- Two of these close a small drive chain; 400,000 a year. One side is fixed at the factory, the other is opened by the owner.
- Heights are measured from the chain's middle plane.
- Fixed side: a plate from 3.79 to 5.04 mm up, with a 3.54 mm hole. The pin must stay in it for good.
- Opening side: a plate from 3.79 to 5.04 mm down, with a 3.65 mm hole, slipped on by hand.
- A spring clip, 0.6 mm thick, lies on that plate's outer face and keeps it on. It grips a 3.0 mm round, and its window passes a 4.0 mm one.
- Between the plates a bush 7.28 mm long swings on the pin, with a 3.64 mm bore at its ends.
- Pull across the pin: 2,150 N in work, 7,900 N at least before breaking.

One diameter, 3.58 mm, suits all three holes: it grips the fixed plate by 0.04 mm, runs in the bush with 0.06 and slips through the loose plate with 0.07. The pin is 16MnCr5, cropped from wire, case hardened and ground.

The upper end stands 0.76 mm above the fixed plate. Spinning stretches its edge by nearly 5%, which would crack a hard case, so the last 1 mm is softened by induction after hardening. After pressing in, it is spun out to a 3.75 mm rim, which leaves a dish 0.2 mm deep.

The lower end has a groove 3.0 mm in diameter and 0.75 mm wide, rolled before hardening. It begins 0.1 mm inside the loose plate's face, so the clip can lie flat on the plate, and leaves 0.05 mm beyond the clip. Below it a head 1.6 mm long keeps the clip on.

The pull crosses the pin between bush and plate, more than 1 mm from the groove. The full section carries it there: 2,150 / (2 x 10.07) = 107 MPa.

CAD program (CadQuery, mm):

```python
"""Connecting pin. The top is pressed into the back plate and spun, which dishes it; the lower end has the clip's groove."""

import cadquery as cq

INNER_WIDTH = 4.78
PLATE_T = 1.25
SIDE_PLAY = 0.15  # between an inner and an outer plate
INNER_Z = (INNER_WIDTH + PLATE_T) / 2
OUTER_Z = INNER_Z + PLATE_T + SIDE_PLAY
OUTER_FACE = OUTER_Z + PLATE_T / 2
PIN_D = 3.58
RIVET_D = 3.75
END_R = 0.25
CONNECTING_L, CLIP_END = 13.1, 7.3  # the pin's length; from the middle plane to its grooved end
DISH_D, DISH_DEPTH = 2.6, 0.2  # the hollow that spinning leaves in the riveted end
GROOVE_D, GROOVE_W = 3.0, 0.75
GROOVE_TOP = 0.1 - OUTER_FACE  # begins just inside the cover plate

top = CONNECTING_L - CLIP_END
pin = (
    cq.Workplane("XZ")
    .polyline([
        (0, -CLIP_END),
        (PIN_D / 2, -CLIP_END),
        (PIN_D / 2, GROOVE_TOP - GROOVE_W),
        (GROOVE_D / 2, GROOVE_TOP - GROOVE_W),
        (GROOVE_D / 2, GROOVE_TOP),
        (PIN_D / 2, GROOVE_TOP),
        (PIN_D / 2, OUTER_FACE),
        (RIVET_D / 2, OUTER_FACE),
        (RIVET_D / 2, top),
        (DISH_D / 2, top),
        (0, top - DISH_DEPTH),
    ])
    .close()
    .revolve(360, (0, 0), (0, 1))
    .edges("<Z or >Z")
    .filter(lambda e: e.radius() > PIN_D / 2 - END_R)  # the outer rims, not the dish's
    .fillet(END_R)
)

result = pin
```
